Heights are from the hob, radii from the pot's axis.
- Job: the vessel of a canteen pressure cooker on a gas ring. It holds at least 28 litres, weighs 6 kg at most and must not rock when its base bulges by about 2 mm.
- Gasket: an 8 mm silicone cord on a 160 mm radius presses down with 2 kN on a level land at height 346.
- Lid skirt: hangs round that land, inner radius 164, outer radius 169, lower edge at height 334.5.
- Two hook brackets, on opposite sides: each lies on a wall of radius 180 from height 280 to 308, with three 8 mm rivets at height 295, at -6, 0 and 6 degrees.
- Loads: 53 kPa inside; each bracket pulls up with 2.6 kN in use and 4.25 kN at twice the pressure.
- 20,000 a year; the factory has drawing presses and no welding.

The pot has to spread a gas flame's heat, stay under 6 kg and be drawn in one piece, so I choose aluminium 3003, 4 mm thick. The base sets that thickness: as a clamped plate it sees 0.75 × 0.053 × 152² / 16 = 57 MPa. At the rivets, 4.25 kN over three 8 mm holes in 4 mm sheet is 44 MPa in bearing.

At 20,000 a year, draw dies pay. The cup is drawn and redrawn straight, with an outer bottom radius of 26 mm. The neck is then rolled in to a 153 mm radius and the brim turned out to 162.5 mm. That leaves 1.5 mm to the lid's skirt all round and a flat land from 157 mm outwards, under the gasket's line.

The base is hollowed by 3 mm, more than the bulge, so the pot stands on its outer edge. The rivet holes are 8.1 mm. A step of 1.5 mm runs round the wall at about 255 mm.

CAD program (OpenSCAD, mm):

```openscad
/* Pot. */

$fn = 96;
POT_FN = 180;  // facets around the pot
ARC_STEP = 6;  // largest turn between two points of a fillet

POT_R = 180;
POT_H = 346;
BASE_FILLET = 26;
POT_T = 4;
// the base is hollow, so that it still stands on its edge under pressure
DISH = 3;
DISH_RADII = [45, 140];
DISH_FILLET = 300;
STEP = 1.5;
STEP_Z = 255.5;
STEP_H = 5;
STEP_FILLET = 16;
SHOULDER_Z = 317;
SHOULDER_FILLET = 16;
// the gasket seals on top of the flat brim
NECK_R = 153;
NECK_Z = 333;
NECK_FILLET = 5;
BRIM_R = 162.5;
BRIM_FILLET = 4;
HANDLE_Z = 302;
RIVET_DROP = 7;
RIVET_ANGLES = [-6, 0, 6];
POT_HOLE = 8.1;

// Corners of the pot's outside, from the middle of its base to the edge of its brim, each with its fillet radius.
POT_CORNERS = [
    [[0, DISH], 0],
    [[DISH_RADII[0], DISH], DISH_FILLET],
    [[DISH_RADII[1], 0], DISH_FILLET],
    [[POT_R - STEP, 0], BASE_FILLET],
    [[POT_R - STEP, STEP_Z], STEP_FILLET],
    [[POT_R, STEP_Z + STEP_H], STEP_FILLET],
    [[POT_R, SHOULDER_Z], SHOULDER_FILLET],
    [[NECK_R, NECK_Z], NECK_FILLET],
    [[NECK_R, POT_H - POT_T], BRIM_FILLET],
    [[BRIM_R, POT_H - POT_T], 0],
];

function heading(a, b) = atan2(b[1] - a[1], b[0] - a[0]);

// Unit vector into the sheet, for an outline that runs at that heading.
function inward(angle) = [-sin(angle), cos(angle)];

// Points of the fillet at a corner, between two headings, at that depth in the sheet.
function fillet_arc(corner, radius, before, after, depth) =
    let (
        turn = after - before,
        r = sign(turn) * radius,
        centre = corner + r / cos(turn / 2) * inward((before + after) / 2),
        steps = max(2, ceil(abs(turn) / ARC_STEP))
    )
    [for (i = [0:steps]) centre + (depth - r) * inward(before + turn * i / steps)];

// The pot's outline, from the middle of its base to the edge of its brim, at that depth in the sheet.
function pot_outline(depth = 0) =
    let (
        corners = [for (c = POT_CORNERS) c[0]],
        last = len(corners) - 1,
        headings = [for (i = [0:last - 1]) heading(corners[i], corners[i + 1])]
    )
    [
        corners[0] + depth * inward(headings[0]),
        for (i = [1:last - 1])
            each fillet_arc(corners[i], POT_CORNERS[i][1], headings[i - 1], headings[i], depth),
        corners[last] + depth * inward(headings[last - 1]),
    ];

function reversed(points) = [for (i = [len(points) - 1:-1:0]) points[i]];

module rivet_hole() {
    translate([POT_R, 0, HANDLE_Z - RIVET_DROP])
        rotate([0, 90, 0])
            cylinder(d = POT_HOLE, h = 4 * POT_T, center = true);
}

module pot() {
    difference() {
        rotate_extrude($fn = POT_FN)
            polygon(concat(pot_outline(), reversed(pot_outline(POT_T))));

        for (side = [0, 180], a = RIVET_ANGLES)
            rotate([0, 0, side + a])
                rivet_hole();
    }
}

pot();
```
